- Closes the back of a toy accordion's keyboard, stops its seven levers and holds the player's thumb loop.
- Datum: middle of the bottom edge of the outer face; x along the keyboard, z up, depth inwards.
- Opening: 168 wide at the base, 40.5 high, sides leaning in 4°, top corners R11.5.
- Lugs for 2.2 mm screws start at depth 2: x ±20 and ±60 at z 6.5; x ±30 and ±70 at z 37.
- Levers are 3 thick and 20 apart, the middle one at x 0. Their flat noses span z 18.4 to 25.4 and must stop at depth 6.6. A push of up to 50 N on a button arrives at about z 22, where the lever has raised it to about 68 N.
- The loop hangs outside at x 0, z 10.5: two layers of 1.5 mm with 6.6 mm holes, under a 2.9 x 9.5 washer head screw. It can be pulled upwards with 70 N.
- 100,000 are needed a year.

One ABS injection moulding does all three jobs. The plate is 2 mm thick and 0.2 mm clear of the opening at the sides and top, with eight 2.5 mm screw holes.

Two ribs, 140 mm long and 1.5 mm thick, stop all seven levers at depth 6.6. They stand at z 19.4 and 24.4, either side of the line of push, so a nose lands square on both.

The loop hangs on a 6.5 mm spigot, 2.7 mm high. Its two layers are a little thicker than that, so the screw clamps them. Even with the whole pull on the outer layer, the root sees 70 N x 2.25 mm / 26.5 mm³ = 5.9 MPa. A boss inside continues the spigot and gives the screw its full length.

Four upright ribs and a cross rib spread the pull into the plate. The inner pair stands at x ±3, which clears the middle lever by 0.75 mm a side. The estimated limit for a lasting pull is 66 N, short of 70, and is still to be tested.

The model, in FreeCAD:

```python
"""Back cover, lying on its outer face: y here is the brief's z, and z is the depth."""

from math import cos, radians, tan

import FreeCAD as App
import Part
from FreeCAD import Vector

WALL = 2.5
THIN = 2
DRAFT = 1
CLEAR = 2.5
LUG = 4.5
LONG_SCREW = 9.5
LONG_PILOT = LONG_SCREW + 1
SPIGOT_D, SPIGOT_H, SPIGOT_PILOT = 6.5, 2.7, 2.3  # the thumb loop hangs on a spigot, under a 2.9 washer head screw
BUTTON_L = 10.5
ARM = 4
NOSE = 2
STOP_RIB = 1.5
RIB = 1.5
KEYS, KEY_PITCH = 7, 20
KEY_SUNK = 6
KEY_SWING = 6
HOOD_W = 173
HOOD_H = 43
HOOD_R = 14
HOOD_TAPER = 4
HOOD_FRONT, HOOD_BACK, LEAN, KEY_UP, KEY_PROUD = 8, 42, 25, 32, 6
COVER_Y, COVER_SCREW_X, LOW_SCREW_X, LOW_SCREW_Z = HOOD_BACK - 1, (-70, -30, 30, 70), (-60, -20, 20, 60), 6.5
COVER_SCREW_Z = HOOD_H - WALL - 3.5
STRAP_END = 10
LOOP_SCREW_Z = STRAP_END + 0.5
LOOP_RIB_X = (-9, -3, 3, 9)  # behind the thumb loop, clear of the middle lever
X_AXIS = Vector(1, 0, 0)
FACE = App.Placement(Vector(0, HOOD_FRONT, 0), App.Rotation(X_AXIS, -LEAN))
KEY_PIVOT_Y = HOOD_FRONT - KEY_SUNK * tan(radians(LEAN)) + WALL / 2 / cos(radians(LEAN))
KEY_PIVOT = App.Placement(Vector(0, KEY_PIVOT_Y, -KEY_SUNK), App.Rotation())
KEY_BUTTON = (
    KEY_PIVOT.inverse() * FACE * App.Placement(Vector(0, BUTTON_L - KEY_PROUD, KEY_UP), App.Rotation(X_AXIS, 90))
)
KEY_SWUNG = (
    App.Placement(Vector(0, 0, 0), App.Rotation(X_AXIS, -KEY_SWING))
    * KEY_BUTTON
    * App.Placement(Vector(0, 0, -ARM), App.Rotation())
)
KEY_STOP = KEY_SWUNG.Base + Vector(0, NOSE, 0)


def block(w, d, z0, z1, at):
    """Drafted blocks, narrowing from z0 to z1."""
    x, y, h = w / 2, d / 2, z1 - z0
    draft = h * tan(radians(DRAFT))
    # a wedge narrows along its y, so stand it up
    wedge = Part.makeWedge(-x, 0, -y, draft - y, draft - x, x, h, y, y - draft, x - draft)
    wedge.rotate(Vector(0, 0, 0), X_AXIS, 90)
    return [wedge.translated(Vector(px, py, z0)) for px, py in at]


LOW_SCREWS = [(x, LOW_SCREW_Z) for x in LOW_SCREW_X]
COVER_SCREWS = [(x, COVER_SCREW_Z) for x in COVER_SCREW_X]


def hood_plate(inset, thick):
    w, h = HOOD_W / 2 - inset, HOOD_H - inset
    top = w - h * tan(radians(HOOD_TAPER))
    outline = Part.makePolygon([Vector(-w, 0), Vector(w, 0), Vector(top, h), Vector(-top, h), Vector(-w, 0)])
    plate = Part.Face(outline).extrude(Vector(0, 0, thick))
    corners = [e for e in plate.Edges if e.BoundBox.ZLength > thick / 2 and e.BoundBox.YMin > h - 0.1]
    return plate.makeFillet(HOOD_R - inset, corners)


stops, boss = [KEY_STOP.z - KEY_SUNK + up for up in (-3.5, 1.5)], LONG_SCREW - SPIGOT_H

screw_holes = [Part.makeCylinder(CLEAR / 2, THIN, Vector(x, y, 0)) for x, y in LOW_SCREWS + COVER_SCREWS]
cover = hood_plate(WALL + 0.2, THIN).cut(screw_holes)

# two ribs stop all the levers
stop_ribs = block(KEYS * KEY_PITCH, STOP_RIB, THIN, COVER_Y - KEY_PIVOT_Y - KEY_STOP.y, [(0, z) for z in stops])

peg_h = boss - THIN
peg = Part.makeCone(SPIGOT_D / 2, SPIGOT_D / 2 - peg_h * tan(radians(DRAFT)), peg_h, Vector(0, LOOP_SCREW_Z, THIN))
loop_ribs = block(RIB, stops[0] - 1, THIN, boss, [(x, (stops[0] + 1) / 2) for x in LOOP_RIB_X])
cross_rib = block(2 * LOW_SCREW_X[2] - LUG - 1, RIB, THIN, boss, [(0, LOOP_SCREW_Z)])

# The thumb loop's holes bear on this, and its screw's head seats on it.
spigot_h = SPIGOT_H + 0.5
spigot = Part.makeCone(
    SPIGOT_D / 2,
    SPIGOT_D / 2 - spigot_h * tan(radians(DRAFT)),
    spigot_h,
    Vector(0, LOOP_SCREW_Z, 0.5),
    Vector(0, 0, -1),
)
pilot = Part.makeCylinder(SPIGOT_PILOT / 2, LONG_PILOT, Vector(0, LOOP_SCREW_Z, -SPIGOT_H))

cover = cover.multiFuse(stop_ribs + [peg] + loop_ribs + cross_rib + [spigot])
result = cover.removeSplitter().cut(pilot)
Part.show(result)
```
